- Guides and locks the battery of an indoor drone, which is changed by hand without tools.
- Pack: 54 wide, 165 long, 45 high, 632 g. It goes in from the rear, with its nose at y = -74 (x sideways from the middle, y rearward, z up from the plate below). A groove in its underside at x = 22, open at the nose, takes a rib of 3 x 3 mm up to 100 mm behind the nose.
- A pack put in the wrong way round must not seat.
- The plate below ends at y = 52. It takes 2.2 mm screws from underneath at (±31.5, -20) and (±31.5, 38).
- A deck closes the space at z = 50. Posts leave 65 mm of width at y = ±29.
- A wall knock throws the pack forward with 350 N or rearward with 110 N.
- 100 a year.

Channel, latch and key come out as one piece in sintered PA12, which bends enough for a living latch and needs no mould.

The channel has 0.3 mm of play a side, 1.2 mm walls with windows, and a 2 mm front stop. Two lips hold the pack down. At the mouth they flare up by 2.5 mm, so the nose can ride over the latch. A rib at x = 22 blocks a reversed pack.

The latch is a tongue 16 wide and 4 thick. It starts at y = 59, behind the plate's edge, so it is free to bend down. Its 3 mm hook stands 32 mm from the root; pressing it clear strains the nylon by 1.5 × 4 × 3 / 32² = 1.8% and takes about 30 N at the thumb's pad. A rib underneath catches the tongue once the hook has gone down about 5 mm. The thumb's pad reaches sideways to x = -43, clear of the pack. Thrown rearward, the pack bends the tongue by about 110 × 3.5 / 43 = 9 MPa. That also tips the hook down. With nylon of 1700 MPa stiffness and a tongue only 3 mm thick, it would drop by 110 × 3 × 32² / (2 × 1700 × 36) = 2.8 mm of its 3 mm, and the pack can lift by 0.3 mm: the latch could let the pack go in such a knock. At 4 mm the hook drops by 110 × 3.5 × 32² / (2 × 1700 × 85) = 1.4 mm, which leaves 1.3 mm of it behind the pack, less what the tongue's root gives. Its hold still needs a knock test.

The model, in CadQuery:

```python
"""Battery tray. A channel with a front stop, a key and a latch tongue in its floor. Ramps lead the pack over the latch and down under two lips"""

import math
import cadquery as cq

SIDES = (1, -1)
TAPPING_PILOT = 1.75
TAPPING_BOSS = 5.5
PRINT_PLAY = 0.3
WALL, THIN_WALL = 1.5, 1.2
BATTERY = (54, 165, 45)
BATTERY_FRONT = -74
BATTERY_REAR = BATTERY_FRONT + BATTERY[1]
TRAY_KEY_X, TRAY_KEY = 22, (3, 100, 3)  # a rib off the middle; the pack's groove is open at its nose only
TRAY_LIP, TRAY_RAMP = 3.8, (12, 2.5)
TRAY_SCREWS = [(s * (BATTERY[0] / 2 + 4.5), y) for s in SIDES for y in (-20, 38)]
LATCH_X = -18
LATCH_ROOT = 59
LATCH_W = 16
LATCH_T = 4  # at 3, a rearward knock could tip the hook clear of the pack
LATCH_HOOK = 3
LATCH_STOP = 3
LATCH_PAD = (-43, 13)  # the thumb's pad reaches out beside the pack's way


def block(xs, ys, zs):
    size = [abs(b - a) for a, b in (xs, ys, zs)]
    return cq.Workplane("XY").box(*size, centered=False).translate((min(xs), min(ys), min(zs)))


def prism(points, xs):
    """A polygon in (y, z), extruded over a span of x."""
    return cq.Workplane("YZ", origin=(xs[0], 0, 0)).polyline(points).close().extrude(xs[1] - xs[0])


def pins(places, d, height):
    """Round bosses or holes, up from the tray's underside."""
    return cq.Workplane("XY").pushPoints(places).circle(d / 2).extrude(height)


inside, roof = BATTERY[0] / 2 + PRINT_PLAY, THIN_WALL + BATTERY[2] + PRINT_PLAY
outside, top, front = inside + THIN_WALL, roof + WALL, BATTERY_FRONT - 2
mouth, hook, under = BATTERY_REAR - 8, BATTERY_REAR + PRINT_PLAY, THIN_WALL - LATCH_T
ramp, flare = mouth - TRAY_RAMP[0], roof + TRAY_RAMP[1]
tongue, end, pad = (LATCH_X - LATCH_W / 2, LATCH_X + LATCH_W / 2), hook + LATCH_PAD[1], THIN_WALL - 0.4
posts = [front + 4, *sorted({y for _, y in TRAY_SCREWS}), mouth - 4]

tray = (
    prism([(front, 0), (mouth, 0), (mouth, flare + 0.8), (ramp, top), (front, top)], (-outside, outside))
    .cut(prism([(BATTERY_FRONT, THIN_WALL), (mouth, THIN_WALL), (mouth, flare), (ramp, roof), (BATTERY_FRONT, roof)], (-inside, inside)))
    .cut(block((TRAY_LIP - inside, inside - TRAY_LIP), (BATTERY_FRONT, ramp - 4), (roof, top)))  # a strap ties the walls together at the front of the ramps
    .cut(block((TRAY_LIP - inside, inside - TRAY_LIP), (ramp + 4, mouth), (roof, flare + 1)))
)
for a, b in zip(posts, posts[1:]):
    tray = tray.cut(block((-outside, outside), (a + 5, b - 5), (6, roof - 3)).edges("|X").fillet(5))
tray = (
    tray
    .cut(block((5 - inside, inside - 5), (front, BATTERY_FRONT), (6, roof - 3)).edges("|Y").fillet(4))
    .cut(block((8 - inside, inside - 8), (BATTERY_FRONT + 5, LATCH_ROOT - 12), (0, THIN_WALL)).edges("|Z").fillet(4))
    .union(block((TRAY_KEY_X - TRAY_KEY[0] / 2, TRAY_KEY_X + TRAY_KEY[0] / 2), (BATTERY_FRONT + TRAY_KEY[1] - 25, BATTERY_FRONT + TRAY_KEY[1]), (0, THIN_WALL + TRAY_KEY[2])))
)
for x, y in TRAY_SCREWS:
    tray = tray.union(block((math.copysign(inside, x), x), (y - TAPPING_BOSS / 2, y + TAPPING_BOSS / 2), (0, 8)))
tray = (
    tray
    .union(pins(TRAY_SCREWS, TAPPING_BOSS, 8))
    .cut(pins(TRAY_SCREWS, TAPPING_PILOT, 8))
    .union(block((-outside, -inside), (posts[-2], mouth), (0, 13)))
    .cut(block((-outside, tongue[1] + 1), (LATCH_ROOT, mouth), (0, THIN_WALL + LATCH_HOOK + 1)))
    .union(block((-outside, outside), (LATCH_ROOT - 6, LATCH_ROOT), (under - 2, 0)))  # the beam that the tongue grows from
    .union(prism([(LATCH_ROOT, under), (end, under), (end, pad), (hook, THIN_WALL), (LATCH_ROOT, THIN_WALL)], tongue))
    .union(prism([(hook, 0), (hook + 9, 0), (hook + 1, THIN_WALL + LATCH_HOOK), (hook, THIN_WALL + LATCH_HOOK)], (tongue[0], LATCH_X + 3)))
    .union(block((LATCH_PAD[0], tongue[0]), (hook, end), (under, pad)).edges("|Z and <X").fillet(3))
)
stop = under - LATCH_STOP  # a rib reaches under the tongue and keeps a thumb from overbending it
rib = (
    cq.Workplane("XZ", origin=(0, mouth, 0))
    .polyline([(outside, 0), (outside, -2), (tongue[1] + 1, stop - 3.5), (LATCH_X, stop - 2), (LATCH_X, stop), (tongue[1] + 1, stop), (tongue[1] + 1, 0)])
    .close()
    .extrude(4)
)

result = tray.union(rib)
```
